A 0.7 kg battery pack stands in a bay under a robot mower, on a screwed plastic cover. The pad between them must keep the pack up against the top of its bay, without rattle, while the mower drives over roots.

- Pack: flat underside, 40 × 95 mm.
- Cover: a pocket centred under the pack, 35.3 × 91.3 mm at its floor, with walls 3 mm high.
- Distance from the pocket's floor to the pack: 5.2 mm with the cover closed.
- Load: 7 N of weight, up to three times that in a jolt.
- The cover also squeezes a seal round its edge, so the pad should not bow it more than needed.
- Dry inside; 30,000 a year.

Foam 7 mm thick fills the 5.2 mm space with a squeeze of 26%, which also takes up tolerances of pack and bay. It is cut from sheet on a steel-rule die, since the pad needs only a flat outline.

The outside, 35.2 × 91.2 mm, drops into the cover's pocket, which holds it in place without glue. The middle is open, 18 × 74 mm. That leaves a frame 8.6 mm wide with about 1,880 mm² of foam, 59% of a full pad, so the push that bows the cover falls to the same share.

In a jolt the frame carries 21 N / 1,880 mm² = 11 kPa. The foam's grade has to give at least that at 26% squeeze, also after a season under load, which is to be tested.

The part in CadQuery (millimetres):

```python
"""Battery pad."""

import cadquery as cq

BAY = (-283, -235, -52, 52, 6)
BAY_SIZE = BAY[1] - BAY[0], BAY[3] - BAY[2]
THICKNESS = 7


def rounded_block(size, r, grow=0):
    return (
        cq.Workplane("XY")
        .rect(size[0] + 2 * grow, size[1] + 2 * grow)
        .extrude(THICKNESS)
        .edges("|Z")
        .fillet(r + grow)
    )


result = rounded_block(BAY_SIZE, BAY[4] + 2, grow=-6.4).cut(rounded_block(BAY_SIZE, 18, grow=-15))
```
